Thirteen cables and an air hose come up through a fixed steel tube in the middle of a robot's turret. The turret turns ±170° round the tube. Design the cover that sits on the turret, closes the tube's mouth and holds the lines where they leave.

Datum is the turret's flat top, on the tube's axis. The tube stands 6.9 mm high there and must not be touched; it is 44 mm inside, and outside it narrows from 50 mm at the turret's top to 46.4 mm at its end. M4 threads are at (±30, 34) and (±36, −40). Five leads go straight up through a bought rubber grommet, which needs a 46 mm hole in a 4 mm wall. The other nine enter a corrugated conduit 28.5 mm in diameter that leaves toward −y, 26 mm up; a clip on the turret, from y = −73 to −91, holds the conduit. No lead may rub on the tube's edge. Oil mist. 400 pieces a year.

The difficult feature is inside: the leads need a smooth lip over the tube's edge, and that lip is an undercut below the roof. A moulding would need two parts and a tool for 400 a year. Sintered PA12 makes it in one piece, tough enough for a cover, and it is dyed black. Sintering leaves a rough skin that would wear the leads, so the hood is vapour-smoothed too.

The lip is a ring with a 41 mm opening and 2 mm rounded edges. It stands 1.5 mm in from the tube's bore, so the leads touch it first, and its underside at 8.5 mm clears the tube's end by 1.6 mm.

The hood is 56 mm high with 4 mm walls, and the roof suits the grommet. Toward −y the body is left solid for about 15 mm, with a 28.9 mm hole, so that the conduit has a long seat. The hole is 0.4 mm wider than the conduit, and the foot has no gasket, so oil mist would get in at both if they were left dry. Oil-resistant silicone sealant therefore goes under the foot before the hood is screwed down, and round the conduit once that lies in its clip. Whoever lifts the hood later has to cut the sealant and lay it anew. A foot 6 mm thick takes the four M4 screws.

The part in OpenSCAD (millimetres):

```openscad
// Cable hood.

$fn = 96;
eps = 0.01;

CLEARANCE = 4.5;  // M4

HOOD_SPOTS = [[30, 34], [-30, 34], [-36, -40], [36, -40]];
HOOD = [[0, 0, 38], [-14, -58, 10], [14, -58, 10]];  // circles [x, y, r]
HOOD_H = 56;
HOOD_WALL = 4;
HOOD_FOOT = 6;
HOOD_HOLE = 46;
HOOD_SOCKET_Y = -52;
CONDUIT_D = 28.5;  // corrugated conduit NW 23; its nine lines fill 60% of it
CLIP_H = 26;

function inset(circles, by) = [for (c = circles) [c[0], c[1], c[2] - by]];

// The sketch inside a band round circles [x, y, r].
module wrap(circles) {
    hull()
        for (c = circles)
            translate([c[0], c[1]]) circle(c[2]);
}

// A disc whose upper rim is rounded by edge.
module rounded_disc(r, h, edge) {
    rotate_extrude()
        polygon([
            [0, 0],
            [r, 0],
            for (i = [0 : 24])
                [r - edge + edge * cos(i * 90 / 24), h - edge + edge * sin(i * 90 / 24)],
            [0, h]
        ]);
}

// A body inside a band round circles, with its upper rim rounded by edge.
module rounded_body(circles, h, edge) {
    hull()
        for (c = circles)
            translate([c[0], c[1], 0]) rounded_disc(c[2], h, edge);
}

module cavity() {
    intersection() {
        translate([0, 0, -eps])
            rounded_body(inset(HOOD, HOOD_WALL), HOOD_H - HOOD_WALL + eps, 4);
        translate([-50, HOOD_SOCKET_Y, -1])
            cube([100, 50 - HOOD_SOCKET_Y, HOOD_H + 1]);
    }
}

// Liquid sealant goes under the foot and round the conduit; it is not drawn
difference() {
    union() {
        difference() {
            union() {
                rounded_body(HOOD, HOOD_H, 8);
                linear_extrude(HOOD_FOOT)
                    wrap([for (p = HOOD_SPOTS) [p[0], p[1], 7]]);
            }
            cavity();
        }
        // bell mouth
        rotate_extrude()
            wrap([[22.5, 10.5, 2], [34, 10.5, 2]]);
    }

    // conduit
    translate([0, HOOD_SOCKET_Y + 5, CLIP_H])
        rotate([90, 0, 0])
            cylinder(d = CONDUIT_D + 0.4, h = 30);

    translate([0, 0, HOOD_H - HOOD_WALL - 1])
        cylinder(d = HOOD_HOLE, h = HOOD_WALL + 1 + eps);

    // hood screws
    for (p = HOOD_SPOTS)
        translate([p[0], p[1], -0.5])
            cylinder(d = CLEARANCE, h = HOOD_FOOT + 0.5 + eps);
}
```
